Inside each side frame of a crawler chassis, two of these parts stand behind the foot of the first crossbeam's leg and keep the frame's wall from folding when 66 kN acts at the track's centre, about 10 kN m at the foot. Measured from the track's centre plane (minus is toward the chassis middle) and the floor, the frame is a channel open below, 264 mm wide inside, with its roof at 392 and inside bends of 18; the foot's two 12.7 mm cheeks, one in line with each part, span heights 238 to 378, and roller strips reach up to 186. Four hoses in a column from 233 to 327 high cross one part between −24 and 4 and the other between −72 and −21, their ends are 37 mm across, and a 1.5 mm rubber guard lines the opening; 160 a year are needed.

The plate has to be a stiff web and a hose passage at once. I cut it by laser from 9.53 mm S355, outline and opening together, and weld it to both walls and the roof. Its top corners follow the 18 mm bends. The lower edge stops at 212, well above the roller strips.

One opening serves both positions, so there is one piece to stock. It is 92 × 108 mm, centred at −34 and 280 high, and so reaches from −80 to 12. With the guard in, both hose lanes and the 37 mm ends pass.

The opening weakens the web, so its corners have a 32 mm radius. Only 14 mm of plate is left under it. That strip and the corners are the weak places: I estimate up to 340 MPa at the corners in a turn on the spot, to be tested.

The part in build123d (millimetres):

```python
"""Hose diaphragm. x is measured from the track's centre plane, positive away from the middle of the chassis; y is the height above the floor."""

from build123d import *

T8 = 7.94
T10 = 9.53
BEND_R = 18
FRAME_W, FRAME_TOP = 280, 400
FRAME_INNER_U = FRAME_W / 2 - T8
DIAPHRAGM_LOW, HOSE_HOLE_W, HOSE_HOLE_R, HOSE_HOLE_U = 212, 92, 32, -34  # lower edge of the diaphragms, and the hoses' way through the first two
SLOT_W = 38
SLOT_H = 108
SLOT_R = 12
SLOT_Z = 280


def outline(corners, plane=Plane.XY):
    """A polygon of corners (x, y) or (x, y, radius)."""
    with BuildSketch() as sketch:
        Polygon(*[c[:2] for c in corners], align=None)
        for x, y, radius in (c for c in corners if len(c) > 2):
            fillet(sketch.vertices().sort_by_distance((x, y, 0))[0], radius)
    face = sketch.face()
    return plane * (face if face.normal_at().Z > 0 else -face)


def hose_slot(width=SLOT_W, radius=SLOT_R, inset=0):
    with BuildSketch() as slot:
        RectangleRounded(width - 2 * inset, SLOT_H - 2 * inset, radius - inset)
    return slot.sketch


def inner_plate(low):
    """The inside of the channel, from its roof down to low; y is the height above the floor."""
    half, roof = FRAME_INNER_U, FRAME_TOP - T8
    return [(half, low), (half, roof, BEND_R), (-half, roof, BEND_R), (-half, low)]


def make_diaphragm():
    with BuildPart() as plate:
        extrude(outline(inner_plate(DIAPHRAGM_LOW)), T10)
    return plate.part


with BuildPart() as plate:
    add(make_diaphragm())
    extrude(Pos(HOSE_HOLE_U, SLOT_Z) * hose_slot(HOSE_HOLE_W, HOSE_HOLE_R), T10, mode=Mode.SUBTRACT)

result = plate.part
```
